This is the base plate of a dissection microscope; 60 a year. Datum: x 0 at its middle, y 0 on the light axis (y rearward), z 0 at the working face.

- Window 40 × 3 at (12, 0), light path 32.
- Two rails, 12 wide and 295 long, along x at y 50 and 100, seats at z −8; the carriage is 78 wide.
- Drive end plate at x 181, y 38 to 112.
- Two sensors, 24 × 6, at x −135.5 and −14.5, y 80.5, seats at z −3.3.
- Focus column at x 12, y 161 to 222, dowels at (12 ± 32, 201), M5 from below at (12 ± 32, 178) and (12 ± 32, 214); its 42 square motor hangs through at (12, 192).
- Side rails below: M5 at (±130, −48), (±118, 27), (±125, 125).
- Screen post: M8 at (78, 228).
- Lamp tube below: M4 at (12 ± 19.5, ±19.5).
- Electronics case below: M4 at (±141, 175), (±141, 212). Earth screw with a toothed washer, from below: M4 at (−60, 205).
- Left stop of the stage: an M5 screw in the trough at (16.75, 75).

Units at the sides start at x −151.5 and 152, near y 0. The instrument weighs 30 kg, and the stage can push with 130 N. Agar and water get spilled.

Everything is aligned from this plate, so I mill it from 20 mm 6061-T6 and anodise it against spills. Anodising insulates, so the earth screw's thread and a 10 mm spot round it are masked. It is 300 wide, which clears both side units.

The rail trough is 8 deep and leaves 12 of plate beneath for the M3 threads. At y 106 its floor steps up by 1.5, and the rear rail is pushed against that step, so the fitter needs no gauge for the first rail. The trough runs out on a lug to x 181, where the drive's plate is screwed to the end face.

Two islands are left standing in the trough as sensor seats, which saves separate brackets. A 12 mm hole between them takes the leads down.

The window lies on a ledge round the 32 mm light hole, with its top 2 below the face, so a dish slid across the table doesn't scrape it. The motor's opening is 46 × 56 with R5.5 corners for the cutter. Blind reamed holes take the column's dowels.

CAD program (CadQuery, mm):

```python
"""Table. Here z = 0 is its underside, so the brief's working face is at z = 20; TABLE_Z, TOP and the other names in _Z are heights over the bench."""

import math
import cadquery as cq

RIGHT = (1, 0, 0)
UP = (0, 0, 1)
DOWN = (0, 0, -1)
SIDES = (-1, 1)
TIGHT = 0.02  # a reamed hole over the ground dowel that slips into it
DOWEL_D = 4
DOWEL_OUT = 5
DOWEL_SLIP = DOWEL_D + TIGHT
LEDGE = 1.5  # a reference edge that a rail or its block is pushed against
METRIC = {3: (0.5, 2.5, 3.4, 6.5, 5.5, 2.5), 4: (0.7, 3.3, 4.5, 8, 7, 3), 5: (0.8, 4.2, 5.5, 10, 8.5, 4), 6: (1, 5, 6.6, 11, 10, 5), 8: (1.25, 6.8, 9, 15, 13, 6)}
AXIS_X = 12  # the optical axis stands right of the table's middle, at y = 0
TABLE_Z, TABLE_T, TABLE_HALF, TABLE_FRONT, TABLE_REAR, TABLE_R, TABLE_REAR_R = 206, 20, 150, -88, 244, 8, 30
TOP = TABLE_Z + TABLE_T
TROUGH_Y, TROUGH_W, TROUGH_DEPTH, LUG_END = 75, 82, 8, 181  # trough of the X guide
TROUGH_Z = TOP - TROUGH_DEPTH
WINDOW_D, WINDOW_T, WINDOW_DROP, WINDOW_WELL, LIGHT_D = 40, 3, 2, 46, 32
SIDE_SCREWS = [(130, -48), (118, 27), (125, 125)]
CASE_SCREWS = [(s * 141, y) for s in SIDES for y in (175, 212)]
TABLE_EARTH = (-60, 205)
TUBE_SCREW = 19.5
RAIL_W = 12
RAIL_PITCH = 25
GUIDE_H = 13
X_RAIL_L = 295
SENSOR_L = 24
SENSOR_W = 6
SENSOR_HOLE = -4
SENSOR_SPOT = 9
SENSOR_GAP = 0.8
TRIP = 0.5  # a sensor trips so far before the end stop
FLAG_W = 14
FLAG_T = 1.5
SENSOR_DROP = FLAG_T + SENSOR_GAP + SENSOR_W  # from a carriage's underside to its sensors' seat
X_TRAVEL = (-114, 12)  # the stage's way to the left and to the right
X_RAILS = (-25, 25)
X_CARRIAGE_Z = TROUGH_Z + GUIDE_H
X_CARRIAGE_END = 135
X_END_SCREWS = (-30, 30)
X_FLAG = -24
X_SENSOR_Y = 5.5
X_SENSOR_Z = X_CARRIAGE_Z - SENSOR_DROP
SENSOR_WIRE_X = -70
X_STOP = X_CARRIAGE_END + X_TRAVEL[0] - METRIC[5][4] / 2  # the carriage's drive end meets a screw's head here, its left stop
X_SENSORS = [X_FLAG + end + s * (FLAG_W / 2 - SENSOR_SPOT - TRIP) for s, end in zip(SIDES, X_TRAVEL)]
FINE_Y = 192
SPINE_SCREWS = [(s * 32, y) for s in SIDES for y in (178, 214)]
SPINE_DOWELS = [(s * 32, 201) for s in SIDES]
POST_X = 78
POST_Y = 228


def drills(profile, points, way=UP):
    """Pointed tools for holes into a face that looks that way; the profile is (radius, height) from the face down."""
    r, z = profile[-1]
    tip = (0, z - r / math.tan(math.radians(70)))
    tool = cq.Workplane("XZ").polyline([(0, 0), *profile, tip]).close().revolve(360, (0, 0), (0, 1)).val()
    return cq.Compound.makeCompound([tool.moved(cq.Plane(origin=p, normal=way).location) for p in points])


def tapped(size, depth, points, way=UP):
    """Blind threads; the tap drill goes three pitches deeper."""
    pitch, drill = METRIC[size][:2]
    return drills([(size / 2, 0), (size / 2, -depth), (drill / 2, -depth), (drill / 2, -depth - 3 * pitch)], points, way)


def doweled(fit, points, way=UP):
    """Blind reamed holes that take half a dowel each."""
    lead = 0.3
    return drills([(fit / 2 + lead, 0), (fit / 2, -lead), (fit / 2, -DOWEL_OUT - 1)], points, way)


def rail_holes(length, pitch=RAIL_PITCH):
    count = int((length - 10) // pitch) + 1
    return [(k - (count - 1) / 2) * pitch for k in range(count)]


X_RAIL_SCREWS = [(x, TROUGH_Y + y) for y in X_RAILS for x in (rail_holes(X_RAIL_L)[k] for k in (0, 2, 4, 7, 9, 11))]
TUBE_SCREWS = [(i * TUBE_SCREW, j * TUBE_SCREW) for i in SIDES for j in SIDES]
X_SENSOR_SCREWS = [(x - s * SENSOR_HOLE, TROUGH_Y + X_SENSOR_Y) for s, x in zip(SIDES, X_SENSORS)]

y0, y1, floor = TROUGH_Y - TROUGH_W / 2, TROUGH_Y + TROUGH_W / 2, TABLE_T - TROUGH_DEPTH
top_plane = cq.Workplane("XY", origin=(0, 0, TABLE_T))
floor_plane = cq.Workplane("XY", origin=(0, 0, floor))

table = (
    cq.Workplane("XY")
    .polyline([
        (-TABLE_HALF, TABLE_FRONT),
        (TABLE_HALF, TABLE_FRONT),
        (TABLE_HALF, y0 - 2),
        (LUG_END, y0 - 2),
        (LUG_END, y1 + 2),
        (TABLE_HALF, y1 + 2),
        (TABLE_HALF, TABLE_REAR),
        (-TABLE_HALF, TABLE_REAR),
    ])
    .close()
    .extrude(TABLE_T)
)
lug_corners = cq.selectors.BoxSelector((TABLE_HALF - 1, y0 - 3, -1), (TABLE_HALF + 1, y1 + 3, TABLE_T + 1))
table = table.edges("|Z").edges(lug_corners).fillet(11)
table = table.edges("|Z and >X").fillet(1)
table = table.edges("|Z and <Y").fillet(TABLE_R)
table = table.edges("|Z and >Y").fillet(TABLE_REAR_R)

trough_l = TABLE_HALF + LUG_END
table = table.cut(
    cq.Workplane("XY", origin=(-TABLE_HALF, y0, floor + LEDGE))
    .box(trough_l, TROUGH_W, TROUGH_DEPTH - LEDGE, centered=False)
)
# the rear rail lies against the step
table = table.cut(
    cq.Workplane("XY", origin=(-TABLE_HALF, y0, floor))
    .box(trough_l, TROUGH_Y + X_RAILS[1] + RAIL_W / 2 - y0, TROUGH_DEPTH, centered=False)
)

table = table.copyWorkplane(top_plane).pushPoints([(AXIS_X, 0)]).hole(WINDOW_WELL, WINDOW_DROP)
table = table.copyWorkplane(top_plane).pushPoints([(AXIS_X, 0)]).hole(WINDOW_D + 0.2, WINDOW_DROP + WINDOW_T)
table = table.copyWorkplane(top_plane).pushPoints([(AXIS_X, 0)]).hole(LIGHT_D)

# the focus motor hangs through
table = table.cut(
    cq.Workplane("XY", origin=(AXIS_X, FINE_Y - 1, 0)).rect(46, 56).extrude(TABLE_T).edges("|Z").fillet(5.5)
)

for x in X_SENSORS:
    table = table.union(
        cq.Workplane("XY", origin=(x, TROUGH_Y + X_SENSOR_Y, floor))
        .rect(SENSOR_L, SENSOR_W)
        .extrude(X_SENSOR_Z - TABLE_Z - floor)
        .edges("|Z")
        .fillet(1)
    )

table = table.cut(tapped(3, 6, [(*p, floor) for p in X_RAIL_SCREWS] + [(*p, X_SENSOR_Z - TABLE_Z) for p in X_SENSOR_SCREWS]))
table = table.copyWorkplane(floor_plane).pushPoints([(X_STOP, TROUGH_Y)]).hole(5)
table = table.cut(doweled(DOWEL_SLIP, [(AXIS_X + x, y, TABLE_T) for x, y in SPINE_DOWELS]))
table = table.cut(tapped(4, 11, [(*TABLE_EARTH, 0)], DOWN))
table = table.copyWorkplane(floor_plane).pushPoints([(SENSOR_WIRE_X, TROUGH_Y + X_SENSOR_Y)]).cskHole(12, 14, 90)
table = table.cut(tapped(5, 10, [(s * x, y, 0) for s in SIDES for x, y in SIDE_SCREWS], DOWN))
table = table.cut(tapped(4, 10, [(AXIS_X + x, y, 0) for x, y in TUBE_SCREWS] + [(*p, 0) for p in CASE_SCREWS], DOWN))
table = table.copyWorkplane(top_plane).pushPoints([(AXIS_X + x, y) for x, y in SPINE_SCREWS]).hole(METRIC[5][2])
table = table.copyWorkplane(top_plane).pushPoints([(POST_X, POST_Y)]).hole(METRIC[8][2])
table = table.cut(tapped(4, 12, [(LUG_END, TROUGH_Y + y, floor / 2) for y in X_END_SCREWS], RIGHT))

result = table
```
